A survey drone stands on two level carbon tubes. Their four ends need a foot each, 800 a year in all.

- Tube: 20 mm outside, cut square, 1 mm wall.
- A clamp at the middle of each tube reaches 13.5 mm below the tube's axis. It must stay off flat ground.
- The aircraft weighs up to 15.5 kg and lands on rock, concrete and wet grass.
- The foot must close the tube against water and sand, and cover its sharp edge.
- Crews replace worn feet by hand, without adhesive.
- Sun and ozone, -10 to 40 °C.

Grip, shock and weather ask for rubber. I choose EPDM, which stands sun and ozone, and mould it in one piece.

The cap is 31 mm across at its widest, so it touches the ground 15.5 mm below the tube's axis and keeps the clamp 2 mm clear when unloaded. The tube's bending and the rubber's give take part of that, so the clearance at full weight is to be tested. Each cap carries about 15.5 x 9.81 / 4 = 38 N at rest.

Its bore is 19.4 mm. On a 20 mm tube that is a 3 % stretch over 27 mm of length, which holds by friction and still lets a hand twist the cap off. The end is closed and 5 mm thick, with a 7 mm outer radius that slides over stones. Toward the tube the outside tapers to 25 mm over the last 6 mm, so grass is less likely to catch its edge.

The part in OpenSCAD (millimetres):

```openscad
// Skid cap.

$fn = 96;

CAP_D = 31;
CAP_L = 32;
CAP_END = 5;
CAP_NECK = 6;
CAP_BORE = 19.4;
CAP_TAPER = 0.4;
CAP_ROUND = 7;

r = CAP_D / 2;
bore = CAP_BORE / 2;

// The rounded end is tangent to the tapered wall and the flat top.
lean = atan(CAP_TAPER / (CAP_L - CAP_NECK));
round_x = r - CAP_TAPER - CAP_ROUND * (1 - sin(lean)) / cos(lean);
round_z = CAP_END - CAP_ROUND;
steps = $fn / 4;

// A solid of revolution about z from its (radius, z) corners.
module spun(profile) {
    rotate_extrude()
        polygon(profile);
}

spun(concat(
    [
        [0, 0],
        [bore, 0],
        [bore, CAP_END - CAP_L],
        [r - 3, CAP_END - CAP_L],
        [r, CAP_END - CAP_L + CAP_NECK]
    ],
    [
        for (i = [0 : steps])
            let (a = lean + (90 - lean) * i / steps)
                [round_x + CAP_ROUND * cos(a), round_z + CAP_ROUND * sin(a)]
    ],
    [[0, CAP_END]]
));
```
